Where the floating cable leaves the top of a pool robot, the hole needs closing and the cable needs protecting from a sharp bend. A clamp deeper inside already takes any pull.

The cable is round, 9 mm across. The cover is 2.4 mm thick at the hole, and the hole is 27 mm, because the cable's plug has to pass it first. Around the hole lies a flat-bottomed dish 37 mm wide. The clamp's top is 18 mm below the dish. The carrying handle crosses about 40 mm above the dish. The part is slid on to the cable before the plug is potted, and pushed into the hole by hand at the end of assembly. An owner must be able to pull it out again.

Sun, chlorine and constant flexing are its daily life. Quantity: 40,000 a year.

A soft part can snap into a rigid hole without tools and bend with the cable, so this is a TPE moulding.

A groove 27 mm across and 2.4 mm wide grips the cover's edge. Below it a barb stands out 0.8 mm all round, with a long taper that leads it through the hole; soft material lets it come out again. Above it a 33 mm flange covers the hole's edge and fits inside the dish.

The 9 mm bore holds the cable over 34 mm. Above the flange a sleeve tapers evenly from 3.5 mm thick to only 1.5 mm at its tip, to let stiffness fade out along the cable instead of stopping at an edge. A collar 8 mm high would be too short for that: it is less than one cable diameter, so a sideways pull would still bend the cable sharply at its edge. The sleeve stands 25 mm above the dish, nearly three cable diameters. That leaves 15 mm under the handle, too little for the 9 mm cable to turn gently above an upright sleeve, so the soft sleeve has to lean with it from the flange up. The part can still be lifted the 9 mm that frees it from the hole: 25 + 9 = 34 mm, under the handle's 40. It is short for a bend sleeve, so a sample must be flexed on its cable, under the handle, before the mould is cut.

The hole is three times as wide as the cable, and a solid plug would be thick and hard to squeeze. A ring-shaped hollow from below leaves a 2.5 mm sleeve on the cable and lets the barb's ring give inward. The part ends 9 mm under the dish, clear of the clamp.

The model, in OpenSCAD:

```openscad
// Strain relief.

$fn = 96;

WALL = 2.4;
CABLE_D = 9;
CABLE_HOLE = 27;  // the cable's angled plug passes this hole in the cover
RELIEF_BARB = 0.8;
SLEEVE_TOP = 25;  // above the dish; lifted 9 mm out of its hole, the part still clears the handle at 40
eps = 0.01;

r = CABLE_D / 2;
neck = CABLE_HOLE / 2;
barb = CABLE_HOLE / 2 + RELIEF_BARB;

module relief() {
    rotate_extrude()
        difference() {
            // the sleeve thins toward its tip
            polygon([
                [r, -9], [neck - 1, -9], [barb, -4], [barb, -WALL],
                [neck, -WALL], [neck, 0], [16.5, 0], [16.5, 2.5],
                [14.5, 4.5], [8, 6], [r + 1.5, SLEEVE_TOP], [r, SLEEVE_TOP]
            ]);
            // cored out from below
            polygon([
                [r + 2.5, -9 - eps], [neck - 3, -9 - eps], [neck - 3, -9],
                [neck - 3.3, 1], [r + 2.8, 1], [r + 2.5, -9]
            ]);
        }
}

relief();
```
